- What it does: carries the rotating field of a two-pole, three-phase motor at 400 Hz, and holds the winding.
- Datum: the motor's axis and the core's rear face.
- Rotor: 29.4 across and 82 long, level with this core at both ends, turning at 24,000 rpm.
- Frame: aluminium, bore 60.00, running about 40 K above the room. The core must stay gripped in it and pass its heat across.
- Winding: twelve equal slots, each with 26 conductors of 1.13 mm² copper, plus paper insulation. Wires go in from the bore side.
- Flux per pole: about 1.4 mWb. Torque: 0.9 N m.
- Quantity: 5,000 a year.

At 400 Hz eddy loss rules the sheet choice. I take 0.35 mm M270-35A, as 0.5 mm sheet would double that loss. The sheets are stamped and interlocked into an 82 mm stack.

The bore is 30, a 0.3 mm air gap. Teeth are 2.8 wide with parallel sides, so their flux density stays even: 1.4 mWb / (30 × 82) gives 0.57 T in the gap, and × 7.85 / 2.8 makes 1.6 T in the tooth. The 5.6 mm yoke carries half the flux at 1.5 T.

Each slot has about 66 mm² of room. Copper takes 26 × 1.13 = 29.4 mm², a fill of 0.44, which can still be wound. The slot mouth is 2 mm, wide enough for thin strands.

The outside is 60.07. Aluminium outgrows steel by 0.00066 mm/K at this size, so 40 K uses 0.026 of the 0.07 grip.

The part in CadQuery (millimetres):

```python
"""Stator core."""

from math import cos, radians, tan
import cadquery as cq

STATOR_SHRINK = 0.07  # still tight when the aluminium carrier is hot
STATOR_D, STATOR_BORE, STACK_L, SLOTS, TOOTH_W = 60, 30, 82, 12, 2.8
SLOT_TOP, SLOT_FLOOR, SLOT_CORNER, SLOT_MOUTH = 15.7, 24.4, 1.5, 2


def slot_half_width(x):
    half = radians(180 / SLOTS)
    return x * tan(half) - TOOTH_W / 2 / cos(half)


def slot_room(top):
    """A stator slot between parallel-sided teeth, from its mouth to its floor."""
    a, b = slot_half_width(top), slot_half_width(SLOT_FLOOR)
    mouth = SLOT_MOUTH / 2
    start = STATOR_BORE / 2 - 1  # inside the bore, so the mouth opens fully
    return (
        cq.Workplane("XY")
        .polyline([
            (start, -mouth), (top, -mouth), (top, -a), (SLOT_FLOOR, -b),
            (SLOT_FLOOR, b), (top, a), (top, mouth), (start, mouth),
        ])
        .close()
        .extrude(STACK_L)
        .edges("|Z")
        .edges(">X")
        .fillet(SLOT_CORNER)
    )


slot = slot_room(SLOT_TOP).val()
slots = (
    cq.Workplane("XY")
    .polarArray(0, 0, 360, SLOTS)
    .eachpoint(lambda loc: slot.moved(loc))
)

core = (
    cq.Workplane("XY")
    .circle((STATOR_D + STATOR_SHRINK) / 2)
    .circle(STATOR_BORE / 2)
    .extrude(STACK_L)
    .cut(slots)
)

result = core
```
